Design the front panel of a 3U plug-in amplifier card, 600 a year. Positions are (x, y) in mm seen from the front, x from the board's left face and y from mid height: the rack fixes the outline at 55.58 x 128.4, left edge at x = −22.65, and its screws sit in oval press-in sleeves, 6.1 x 3.5, at x = −15.2 and 25.44, y = ±61.25. Two board holders each bring a key 8 wide, 5.5 high and 2.5 long at (5.6, ±56.8), which may not stand proud, and an M2.5 screw at (5.6, ±50.75); a handle takes M3 screws at (17, 3) and (17, −21) and is pushed or pulled with 90 N. Three 3 mm lamps shine through at x = 4.6, y = 12.2, 17.28 and 22.36, and a field of test points 8 x 35 around (−4, −17.5) must stay within reach, in clean room air.

The keys are 2.5 long and must end flush, so the panel is 2.5 sheet. Aluminium 5052-H32 punches cleanly and is stiff enough. With the 90 N at the handle's middle, between holder screws 101.5 apart, the moment is 90 × 41.75 × 59.75 / 101.5 = 2.2 N·m. The narrowest section, beside the window and a handle hole, is 42.2 wide, which gives about 50 MPa, well under yield.

One window of 10 x 38 opens the whole test field with at least 1 to spare all round. The key windows are 8.3 x 5.8, 0.15 clear on each side. Round holes are 2.7 for M2.5, 3.4 for M3 and 3.2 for the lamps.

Outline, windows and the handle's screw holes are punched. The sleeve slots leave only 1.2 to the panel's edge, and the holder screw holes 1.8 to the key windows, so these are milled. The lamp holes keep webs of 1.9, less than the sheet's thickness, which a punch would bulge, so they are milled too.

The model, in build123d:

```python
"""Panel."""

from build123d import *

BOARD_H = 100
BOARD_T = 1.6
FIXING_PITCH = 88.9
M25_CLEAR = 2.7
M3_HEAD_HOLE = 3.4
HP = 5.08
PANEL_W = 11 * HP - 0.3
PANEL_H = 128.4
PANEL_T = 2.5
PANEL_LEFT = -22.65
RACK_SCREWS = [(PANEL_LEFT + 7.45 + step * HP, side * 122.5 / 2) for side in (1, -1) for step in (0, 8)]
SLOT_L = 6.1
SLOT_W = 3.5
WINDOW_AT, WINDOW_W, WINDOW_H = (-4, -17.5), 10, 38
LAMP_HOLE, LAMP_AXIS = 3.2, 3
HOLDER_W = 8
HOLDER_SCREW_Y = 6.3
KEY_FROM = 9.6
KEY_TO = 15.1
KEY_PLAY = 0.15
HOLDER_X = BOARD_T + HOLDER_W / 2
HOLDER_SCREWS = [(HOLDER_X, side * (FIXING_PITCH / 2 + HOLDER_SCREW_Y)) for side in (1, -1)]
KEY_WINDOWS = [(HOLDER_X, side * (FIXING_PITCH + KEY_FROM + KEY_TO) / 2) for side in (1, -1)]
KEY_WINDOW = (HOLDER_W + 2 * KEY_PLAY, KEY_TO - KEY_FROM + 2 * KEY_PLAY)
HANDLE_X = 17
HANDLE_Y = -9
HANDLE_PITCH = 24
HANDLE_HOLES = [side * HANDLE_PITCH / 2 for side in (1, -1)]
HANDLE_SCREWS = [(HANDLE_X, HANDLE_Y + y) for y in HANDLE_HOLES]
LAMP_YS = [62.2 + k * HP for k in range(3)]
LAMP_HOLES = [(BOARD_T + LAMP_AXIS, y - BOARD_H / 2) for y in LAMP_YS]

with BuildPart() as panel:
    with BuildSketch():
        with Locations((PANEL_LEFT + PANEL_W / 2, 0)):
            Rectangle(PANEL_W, PANEL_H)
        with Locations(WINDOW_AT):
            Rectangle(WINDOW_W, WINDOW_H, mode=Mode.SUBTRACT)
        with Locations(KEY_WINDOWS):
            Rectangle(*KEY_WINDOW, mode=Mode.SUBTRACT)
        with Locations(RACK_SCREWS):
            SlotOverall(SLOT_L, SLOT_W, mode=Mode.SUBTRACT)
    extrude(amount=PANEL_T)
    for d, places in ((M25_CLEAR, HOLDER_SCREWS), (M3_HEAD_HOLE, HANDLE_SCREWS), (LAMP_HOLE, LAMP_HOLES)):
        with Locations(places):
            Hole(d / 2)

result = panel.part
```
